On a seabed vehicle, a pair of these holds the upper end of each leg cylinder to an upright post, on a 40 mm pin with a 50 mm wide cylinder eye between the two; the product needs six a year. From the pin's axis, the post's face is 245 mm inboard, and two cross plates, 80 mm deep from that face, meet the part 220 mm above and 160 mm below. Each one takes up to 60 kN along the cylinder, which hangs 12 to 15° outward from vertical and whose 100 mm barrel begins 70 mm below the pin, all in seawater. Zinc anodes are bolted to each post.

The load stands 245 mm off the post, so the root matters more than the eye. I give it the full 380 mm between the cross plates. In 20 mm plate the upward push bends it there with 60 × cos 13° × 245 / (20 × 380² / 6), about 30 MPa. 316 welds straight to the post, and through that weld the post's zinc anodes protect it; without them seawater would eat into it in the crevice round the pin.

Both edges follow the cross plates for 80 mm and then run as tangents to a nose of 50 mm radius. That leaves 30 mm of metal round the pin, and the nose stays clear of the barrel, which starts at 70 mm. The pin bears on 40 × 20 mm with 75 MPa.

A 130 mm hole opens the middle of the plate, 140 mm inboard of the pin. The plate is about 340 mm deep there, and about 70 mm is left between the hole and either slanting edge.

The outline is laser-cut. The pin holes of a pair are drilled in line after welding, so that the pin passes both.

The part in CadQuery (millimetres):

```python
"""Anchor lug."""

import math

import cadquery as cq

LUG = 20
POST = 160
POST_R = 770
POST_OUT = POST_R + POST / 2
EYE_PIN = 40
ANCHOR_R = 1095
ANCHOR_UP = 220
ANCHOR_DOWN = 160
STAY_W = 80


def polar(radius, angle):
    return (radius * math.cos(math.radians(angle)), radius * math.sin(math.radians(angle)))


def lug_outline(nose, *base):
    """A lug: the corners of its base, anticlockwise, joined by tangents to a nose round the origin."""
    first, last = base[0], base[-1]
    start, end = [
        math.degrees(math.atan2(p[1], p[0]) + way * math.acos(nose / math.hypot(*p)))
        for p, way in ((last, 1), (first, -1))
    ]
    sweep_angle = (end - start) % 360
    return (
        cq.Workplane("XY")
        .polyline([polar(nose, end), *base, polar(nose, start)])
        .threePointArc(polar(nose, start + sweep_angle / 2), polar(nose, end))
        .close()
    )


root = POST_OUT - ANCHOR_R

result = (
    lug_outline(
        50,
        (root + STAY_W, ANCHOR_UP),
        (root, ANCHOR_UP),
        (root, -ANCHOR_DOWN),
        (root + STAY_W, -ANCHOR_DOWN),
    )
    .pushPoints([(0, 0)])
    .circle(EYE_PIN / 2)
    .pushPoints([(root + 105, 15)])
    .circle(130 / 2)
    .extrude(LUG)
)
```
